A motor is bolted to a 7 mm housing wall by four M5 screws, and this part receives them on the far side, where no spanner reaches. The datum is the motor's axis on the wall's inner face. The screws stand at x and y = ±28.3 mm and reach 6 mm past the wall. Motor and part slide together by 2 mm each way along x to tension a belt. An M4 screw comes in along the x axis, 4 mm off the wall, and must draw them outward with about 120 N. The room runs from x = -35.9 to 35.6 mm and y = ±34 mm, but ends at x = 25.6 within y = ±22. A 24 mm collar turns on the axis from 7 mm off the wall. 400 a year.

One plate in place of four loose nuts can't be lost in the housing, and it gives the tension screw something to pull on. Two bars, 10 mm wide, carry the M5 threads. A 9 mm bridge joins them at x = 14 to 23, which passes the collar with 2 mm to spare and stops 2.6 mm short of the wall at 25.6. That leaves room for the 2 mm slide.

The plate is 7.94 mm thick. The M5 screws use 6 mm of it, enough in steel, and don't come through. The M4 thread runs through the bridge from its edge, at mid-thickness, with about 2 mm of metal on either side.

The outline is flat, so it is laser cut from S235, with 2 mm radii where bridge and bars meet. The threads are drilled and tapped in a jig, and the plate is zinc plated.

The model, in build123d:

```python
"""Nut plate."""

import math
from build123d import *

BAR_W, PLATE_T, BRIDGE_AT, BRIDGE_W = 10, 7.94, 14, 9  # the plate that the motor's screws go into
FRAME_CIRCLE = 80
MOTOR_HALF = FRAME_CIRCLE / 2 * math.cos(math.pi / 4)
MOTOR_SCREWS = [(i * MOTOR_HALF, j * MOTOR_HALF) for i, j in ((1, 1), (-1, 1), (-1, -1), (1, -1))]
HIGH = (Align.CENTER, Align.CENTER, Align.MAX)


def on(z, spots=((0, 0),), up=True):
    """Places on the face at height z, which looks up or down."""
    return Locations(*[Location((x, y, z), (0 if up else 180, 0, 0)) for x, y in spots])


def radial(angle, r, z):
    """A place at radius r whose z looks outward."""
    return Rot(0, 0, angle) * Pos(r, 0, z) * Rot(0, 90, 0)


def drill(d, depth, lead=0):
    Cylinder(d / 2, depth, align=HIGH, mode=Mode.SUBTRACT)
    if lead:
        Cone(d / 2, d / 2 + lead, lead, align=HIGH, mode=Mode.SUBTRACT)


def plate_outline():
    with BuildSketch() as outline:
        with Locations((0, MOTOR_HALF), (0, -MOTOR_HALF)):
            SlotCenterToCenter(2 * MOTOR_HALF, BAR_W)
        with Locations((BRIDGE_AT + BRIDGE_W / 2, 0)):
            Rectangle(BRIDGE_W, 2 * MOTOR_HALF)
        fillet(outline.vertices().filter_by(lambda v: BRIDGE_AT - 1 < v.X < BRIDGE_AT + BRIDGE_W + 1), 2)
    return outline.sketch


with BuildPart() as plate:
    extrude(plate_outline(), PLATE_T, dir=(0, 0, 1))
    with on(PLATE_T, MOTOR_SCREWS):
        drill(5, PLATE_T)
    with Locations(radial(0, BRIDGE_AT + BRIDGE_W, PLATE_T / 2)):
        drill(4, BRIDGE_W)

result = plate.part
```
